In a hand tile cutter, the tile lies over a steel ridge and is snapped by pressing on both sides of it. A soft strip on each side carries the tile and must give way as it bends.

Measured from the ridge's centre line (y) and the middle of the bed (x):
- The ridge is 4.5 mm high and its root ends at y = 6.9. The tile must rest on the ridge, with the strip no more than about 0.5 mm lower.
- The tile stop's root begins at x = 176.5. Tiles up to 380 mm long lie against the stop.
- The painted steel deck is flat out to y = 59, except for a groove 25 mm wide over its rounded edges and 3 mm deep, centred on y = 32.
- Wet grit and sharp tile edges.
- Fitted without tools or drying time; 80,000 a year.

A strip that gives under the tile and sticks down at once points to self-adhesive EVA foam, cut with a steel-rule die.

The thickness is 4 mm. That puts the top 0.5 mm below the ridge, so the tile bears on steel when it is scored, and the foam takes over only as the tile tips or bends.

The strip is 339 mm long, which carries a 330 mm tile over almost its whole length. A 380 mm tile overhangs it by nearly 40 mm at the end away from the stop, where only the ridge bears it. At 40 mm wide it runs from y = 7 to 47: just clear of the ridge's root, and across the groove to flat deck on both sides, where the adhesive holds. Corners are rounded to 1.5 mm, which suits a bent steel rule and leaves no sharp point to lift. The strip has no holes and is symmetrical, so one shape fits both sides of the ridge.

The model, in CadQuery:

```python
"""Pad. The origin is the middle of its underside, which lies at x = 6.5 and y = 27 or -27 on the bed."""

import cadquery as cq

PAD_X0, PAD_X1, PAD_Y0, PAD_Y1, PAD_R = -163, 176, 7, 47, 1.5
PAD_T = 4  # a little less than the ridge is high, so that the tile bears on steel

result = (
    cq.Workplane("XY")
    .box(PAD_X1 - PAD_X0, PAD_Y1 - PAD_Y0, PAD_T, centered=(True, True, False))
    .edges("|Z")
    .fillet(PAD_R)
)
```
